- A cart's end cover is held at its sides; this piece gives the screws a hold on the frame. The cover comes off for service.
- Datum: x outward from the body's middle, y from the centre line, z from the floor.
- Bulkhead: outer face at x 480, side edge at y 337.
- Cover: inner face at y 338, with M5 screws at x 502, z 88 and 190.
- The screws enter blind rivet nuts that need 7 mm holes and grip 0.5 to 3 mm. Their heads are 0.8 mm high and 10 mm wide.
- Load: a 200 N push by hand, sideways at one screw.
- Volume: 2,400 a year.

There is no reaching behind the cover once it is on, so the threads must be fixed to the frame. Rivet nuts do that, and their grip limits the tab to 3 mm. I use the full 3 mm.

One tab takes both screws. It runs from z 70 to 208 and stands 34 mm out from the bulkhead, which leaves 12 mm beyond the holes' centres. A 200 N push acts 22 mm from the weld. Counting only 50 mm of the height, that is 4.4 N m over 75 mm³, or 59 MPa in S355.

The outer face lies at y 337. With the 0.8 mm nut heads, the cover has 0.2 mm to close before it seats. The piece is a flat laser blank with rounded outer corners, and the nut holes are masked when the frame is coated.

The part in build123d (millimetres):

```python
"""Cover tab. x and z are as in the brief; y = 0 is the middle of its thickness, which lies 335.5 from the centre line."""

from build123d import *

END_EDGE = 471
END_T = 2
CHEEK_SCREW_X, CHEEK_SCREW_Z = 502, (88, 190)
RIVET_NUT_HOLE = {5: 7, 6: 9}
BULKHEAD_T = 5
END_WALL_IN = END_EDGE + 2 * END_T
END_WALL_OUT = END_WALL_IN + BULKHEAD_T
TAB_LENGTH, TAB_T, TAB_Z = 34, 3, (70, 208)      # no thicker than its rivet nuts grip


def outline(corners, plane=Plane.XY):
    """A polygon; a third number at a corner is its radius."""
    with BuildSketch() as sketch:
        Polygon(*[c[:2] for c in corners], align=None)
        for x, y, radius in [c for c in corners if len(c) == 3]:
            fillet(sketch.vertices().sort_by_distance((x, y, 0))[0], radius)
    face = sketch.face()
    return plane * Sketch([face if face.normal_at().Z > 0 else -face])


def circles(places, d):
    with Locations(*places):
        Circle(d / 2, mode=Mode.SUBTRACT)


with BuildPart() as tab:
    with BuildSketch(Plane.XZ):
        tip = END_WALL_OUT + TAB_LENGTH
        add(outline([(END_WALL_OUT, TAB_Z[0]), (tip, TAB_Z[0], 6), (tip, TAB_Z[1], 6), (END_WALL_OUT, TAB_Z[1])]))
        circles([(CHEEK_SCREW_X, z) for z in CHEEK_SCREW_Z], RIVET_NUT_HOLE[5])
    extrude(amount=TAB_T / 2, both=True)

result = tab.part
```
